- A robot's head nods through 20° on two steel pins; one bush lines each pivot in the head's plastic frame.
- Pin: 2.0 mm. Its leading half has ridges, 2.15 mm across, and is pushed through the bush into the neck at assembly.
- Seat, measured from the frame's inner face: reamed 4.0 mm, 3.5 mm deep, open at both ends.
- The neck's face lies 0.95 mm in front of that inner face and must not rub on the frame.
- Up to 120 N across the pin, briefly, when someone pushes the head against its stop.
- No lubrication, no squeak, -20 to 60 °C.
- Two per robot, 60,000 a year.

Acetal slides dry and quietly on steel, and at 60,000 a year a small moulding costs next to nothing.

The pin's ridges decide the bore: at 2.2 mm they pass without scraping. The cost is 0.1 mm of play all round the pin.

A flange of 5.6 × 0.8 mm fills the gap to the neck except for 0.15 mm, so acetal and not the frame takes any side rubbing. The body runs the full 3.5 mm of the seat. With the flange, 120 / (2 × 4.3) gives 14 MPa on the pin, which acetal bears for a moment.

A plain press fit would depend on hundredths of a millimetre in two plastics. Here the body is 4.02 mm, and six small ribs, 4.1 mm across, crush as it goes in. They stop short of the leading end, which is chamfered to find the seat.

The part in FreeCAD (millimetres):

```python
"""Pivot bush."""

import math

import FreeCAD as App
import Part
from FreeCAD import Vector

CHEEK_X = 17.8
PIVOT_END_X = 21.3
PIN_D = 2
PIN_PLAY = 0.2
BUSH_D, BUSH_PRESS, BUSH_RIB_D, BUSH_FLANGE = 4, 0.02, 4.1, (5.6, 0.8)


def make_pivot_bush():
    """Six ribs crush in its seat; its flange lies between the frame and the neck."""
    length, outer, inner = PIVOT_END_X - CHEEK_X, (BUSH_D + BUSH_PRESS) / 2, (PIN_D + PIN_PLAY) / 2
    points = [
        Vector(inner, 0, -BUSH_FLANGE[1]),
        Vector(BUSH_FLANGE[0] / 2, 0, -BUSH_FLANGE[1]),
        Vector(BUSH_FLANGE[0] / 2, 0, 0),
        Vector(outer, 0, 0),
        Vector(outer, 0, length - 0.6),
        Vector(outer - 0.25, 0, length),
        Vector(inner, 0, length),
    ]
    profile = Part.Face(Part.makePolygon(points + points[:1]))
    bush = profile.revolve(Vector(0, 0, 0), Vector(0, 0, 1), 360)

    ribs = []
    rib_r = BUSH_RIB_D / 2 - 0.4
    for i in range(6):
        a = math.radians(30 + 60 * i)
        ribs.append(Part.makeCylinder(0.4, length - 0.8, Vector(rib_r * math.cos(a), rib_r * math.sin(a), 0)))
    return bush.multiFuse(ribs).removeSplitter()


result = make_pivot_bush()
Part.show(result)
```
